A cabinet's handle bar is a bright stainless tube, Ø25 with a 1.5 mm wall. At each end it meets a 2 mm stainless plate at a right angle, with 0.3 mm between tube and plate. We need the piece that joins bar and plate and hides the cut end of the tube.

Taking the plate's face as datum, the bar's axis stands square on it, 20 mm behind the cabinet's front and 22 mm below its top edge. Nothing may stand out past either. People pull the cabinet along by the bar: count on 300 N right beside one end. Hands touch this place daily, and it gets wiped with cleaning agents.

There are six in each cabinet, 9,000 a year.

Bar and plate are stainless, so a short ring of 304 welds to both and survives the cleaning agents. It is sawn from tube drawn to order, 30 mm outside with a 2.4 mm wall. Its free end stands 2.5 mm proud of the bar, where a sliding hand would meet a sharp sawn edge. Both ends are therefore deburred and both outer edges chamfered by 0.5 mm, so that either end can face the bar.

The bore is 25.2 mm, so the bar slides in with 0.2 mm of play and can be lined up before welding. The ring is 14 mm long. With 300 N beside it, the bar bears on it with 300 / (25 × 14) = 0.9 MPa, so the length is there to hold the bar square and cover its cut end.

At Ø30 the ring stays 5 mm behind the cabinet's front and 7 mm below its top. It also meets the thin plate on a wider circle than the bar would.

CAD program (build123d, mm):

```python
"""Bar socket."""

from build123d import *

BAR = 25
BAR_SOCKET = 30
BAR_SOCKET_LENGTH = 14
EDGE_BREAK = 0.5  # chamfer on both outer edges, where hands slide; the bore's edges are only deburred


def turn(profile, mode=Mode.ADD):
    """Revolves an outline of (diameter, z) about z."""
    with BuildSketch(Plane.XZ) as outline:
        Polygon(*[(d / 2, z) for d, z in profile], align=None)
    revolve(outline.sketch, Axis.Z, mode=mode)


def ring(outer, inner, z0, z1, mode=Mode.ADD):
    turn([(inner, z0), (outer, z0), (outer, z1), (inner, z1)], mode)


outer = BAR_SOCKET
inner = BAR + 0.2
length = BAR_SOCKET_LENGTH

with BuildPart() as part:
    ring(outer, inner, 0, length)
    chamfer(part.edges().filter_by(GeomType.CIRCLE).sort_by(SortBy.RADIUS)[-2:], EDGE_BREAK)

result = part.part
```
